In a racing drone the battery stands just below the speed controller, and a soft pad presses it down. This part backs the pad and keeps the battery off live contacts. The datum is the plane of the ledges it bears against from below, at the bay's centre.

- Bay: 39 x 34 mm (x, y), corner radius 3.5 mm. The ledges are 6 mm triangles in its four corners.
- Live chips begin 2.9 mm above the datum.
- The battery's top is 10 mm below it; the squeezed pad needs at least 6 mm of that.
- The pad, 28 x 18 mm and central, pushes up with 15 N.
- Two 4 mm power leads at x = ±5 dip below the datum from y = 10.5 outward to +y.
- It must come out for repairs.
- Quantity: 200 a year.

The part has to insulate, stay flat under 15 N and let two leads pass. Clear PET sheet does the first two, and a flat outline can be laser-cut without a die.

At 38 x 33 mm with 3 mm corners it slides up the bay with 0.5 mm on each side and still catches all four ledges. A notch 16 mm wide and 7 mm deep in one long edge begins at y = 9.5, before the leads dip, and leaves 1 mm beside each.

Thickness is 3 mm, which leaves 7 mm for the pad. Taken as a beam of 38 mm span with the load at its middle, the 26 mm left beside the notch sees 15 x 38/4 = 143 N mm, or under 4 MPa, and bends about 0.1 mm. Adhesive tape holds it and peels off for repairs.

The model, in build123d:

```python
"""Insulating plate. Bears against the bay's four ledges from below, backs the pad and keeps the battery off the speed controller.

The underside, which takes the pad, is at z = 0; the datum, the plane of the ledges, is at z = 3.
"""

from build123d import *

BATTERY = (38, 33, 76)
BATTERY_CORNER = 3
PLATE_THICKNESS = 3
PLATE_NOTCH = (16, 7)


def plate_outline():
    with BuildSketch() as outline:
        RectangleRounded(BATTERY[0], BATTERY[1], BATTERY_CORNER)
        with Locations((0, BATTERY[1] / 2)):
            RectangleRounded(PLATE_NOTCH[0], 2 * PLATE_NOTCH[1], BATTERY_CORNER, mode=Mode.SUBTRACT)
    return outline.sketch


with BuildPart() as plate:
    extrude(plate_outline(), amount=PLATE_THICKNESS)

result = plate.part
```
